Please design the top of our cart's control tower, which carries the operator's devices. The tower is 500 mm wide and 240 mm long, with 30 mm radii at its two front corners and sharp rear ones. Its 1.5 mm steel walls end in a top edge that rises from the front at 10 degrees, then runs level for the last 60 mm. The top closes flush with the walls' outside.

It takes a touch screen (cut-out 119 x 93, bezel 128 x 102), a battery gauge (cut-out 58 x 29, bezel 62 x 34), two 32 mm push buttons and an emergency stop with a 60 mm collar. These last three need 22.3 mm holes with an anti-turn notch to IEC 60947-5-1. The stop is pressed with 40 N and must not be confused with the buttons. Indoor use, dust and knocks; 150 a year.

The walls set the outline and the 10 degree break, so one sheet with one shallow bend covers both slopes without a seam between them. I use 1.5 mm DC01, the walls' own thickness, which welds to them and dresses flush. The part is laser-cut, openings included, then bent.

The screen sits in the middle, 101 mm up the slope. The stop goes alone to the upper right, 200 mm from the centre line, and both buttons to the left at 203 mm, so the hand has to choose a side. The gauge lies below the stop. The stop's centre is 48.5 mm from the side wall, which backs the sheet when it is pressed.

The round holes are cut at 22.5 mm: an 80 µm powder coat brings them to 22.3 mm. Each has a notch 3.4 mm wide that reaches 13 mm from its centre.

CAD program (OpenSCAD, mm):

```openscad
// Console. In the plane of its slope, from the front edge.

$fn = 96;
eps = 0.01;

WIDTH = 500;
CORNER = 30;
// tower length, its level top, fall of the console
TOWER = 240;
TOWER_FLAT = 60;
SLOPE = 10;
// body sheet and its inside bend radius
SHEET = 1.5;
BEND = 1.5;
SIDE = WIDTH / 2;
SCREEN_AT = [0, 101];
SCREEN_CUT = [119, 93];
BUTTONS_AT = [[-203, 56], [-203, 121]];
STOP_AT = [200, 122];
BUTTON_HOLE = 22.5;  // 22.3 when coated, to IEC 60947-5-1
KEY_NOTCH = [3.4, 13];  // the same standard's recess that stops an operator turning: width, and reach from the centre
GAUGE_AT = [197, 56];
GAUGE_CUT = [58, 29];

run = (TOWER - TOWER_FLAT) / cos(SLOPE) - SHEET / 2 * tan(SLOPE / 2);
flat = TOWER_FLAT - SHEET / 2 * tan(SLOPE / 2);
tail = [run + flat * cos(SLOPE), -SHEET / 2 - flat * sin(SLOPE)];

// Points along the bend, at radius r, from the console to the tower top.
function bend(r, steps = 8) = [
    for (i = [0 : steps])
        let (a = SLOPE * i / steps)
        [run - (BEND + SHEET / 2) * tan(SLOPE / 2) + r * sin(a),
         -SHEET - BEND + r * cos(a)]
];

// The section of the folded sheet, y to the right and z up.
module folded() {
    half = SHEET / 2 * [sin(SLOPE), cos(SLOPE)];
    inner = bend(BEND);
    polygon(concat(
        [[0, 0]],
        bend(BEND + SHEET),
        [tail + half, tail - half],
        [for (i = [len(inner) - 1 : -1 : 0]) inner[i]],
        [[0, -SHEET]]
    ));
}

// For a 22 mm operator.
module keyed_hole() {
    circle(d = BUTTON_HOLE);
    translate([-KEY_NOTCH[0] / 2, 0])
        square(KEY_NOTCH);
}

// What a rounded front corner leaves over, with the corner at the origin.
module corner_waste() {
    difference() {
        translate([-eps, -eps])
            square(CORNER + eps);
        translate([CORNER, CORNER])
            circle(CORNER);
    }
}

module console() {
    difference() {
        rotate([90, 0, 90])
            linear_extrude(height = WIDTH, center = true)
                folded();

        translate([0, 0, -SHEET - eps])
            linear_extrude(height = SHEET + 2 * eps) {
                for (m = [0, 1])
                    mirror([m, 0])
                        translate([-SIDE, 0])
                            corner_waste();
                translate(SCREEN_AT)
                    square(SCREEN_CUT, center = true);
                translate(GAUGE_AT)
                    square(GAUGE_CUT, center = true);
                for (at = concat(BUTTONS_AT, [STOP_AT]))
                    translate(at)
                        keyed_hole();
            }
    }
}

console();
```
